A submersible's crew sphere is bolted to its frame at four cleats. Each cleat is a flat plate welded round the corner of a square tube, and bends when the sphere pushes square to it. A rib is wanted to stiffen it.

- Cleat: 31.75 mm steel, about 120 mm wide where it leaves the tube.
- Tube: 100 mm square with 20 mm corner radius, square to the cleat.
- Datum: the tube's corner, where the rib starts. The rib runs along the cleat beside two M20 screws, 127 and 217 mm from the datum. Their line lies 30 mm from the rib's mid-plane, and their heads are 30 mm across. On two of the four cleats their nuts are on the rib's side instead, 30 mm across flats and 35 mm across corners.
- Load: 5 t at 2 g. If only two cleats share it, each takes 49 kN, square to the plate, either way.
- At least 200 mm is free above the cleat.
- Welded; in seawater.
- Eight a year.

On its own the cleat is a plate bent the weak way. The screws' middle is 172 mm from the tube, so 49 kN makes 8.4 kN m there, and the plate would see about 420 MPa. That is over the yield of S355.

A plate set on edge cures this cheaply. At 19.05 mm thick and 160 mm high, the rib alone has a section modulus of 81,000 mm³ and carries the moment at about 105 MPa. Its tall edge is welded along the tube's corner, where the load has to go.

It slopes down to 20 mm at 200 mm out, past the first screw, because the moment fades toward the screws. Half its thickness plus half a screw head is 24.5 mm, so the heads clear it by 5 mm. The nuts' corners clear it by 3 mm. That leaves no room for a fillet weld along its foot: an 8 mm fillet would reach 17.5 mm from the mid-plane, but the heads begin at 15 mm and the nuts' corners at 12.5 mm. So its foot has an 8 mm bevel on both sides, which leaves a 3 mm edge standing on the cleat. The welds fill the bevels, and beside the screws they are ground flush with its faces. It is cut from S355 plate, which welds to cleat and tube without special care.

The model, in FreeCAD:

```python
"""Cleat rib. Stands on a cleat of the crew sphere beside its bolts, and carries the load across it edgewise to the corner of the tube.
Drawn lying on its side: x runs out from the tube's corner, y up from the cleat, and z through the thickness."""

import FreeCAD as App
import Part
from FreeCAD import Vector

T19 = 19.05

RIB_LENGTH, RIB_HEIGHT, RIB_TOE = 200, 160, 20
FOOT_BEVEL = 8  # on both sides; its welds lie flush with the rib's faces, clear of the screws
outline = Part.makePolygon([
    Vector(0, 0, 0),
    Vector(RIB_LENGTH, 0, 0),
    Vector(RIB_LENGTH, RIB_TOE, 0),
    Vector(RIB_TOE, RIB_HEIGHT, 0),
    Vector(0, RIB_HEIGHT, 0),
    Vector(0, 0, 0),
])
thickness = T19

piece = Part.Face(outline).extrude(Vector(0, 0, thickness))
foot_edges = [e for e in piece.Edges
              if abs(e.CenterOfMass.y) < 1e-3 and abs(e.Length - RIB_LENGTH) < 1e-3]
piece = piece.makeChamfer(FOOT_BEVEL, foot_edges)

result = piece
Part.show(result)
```
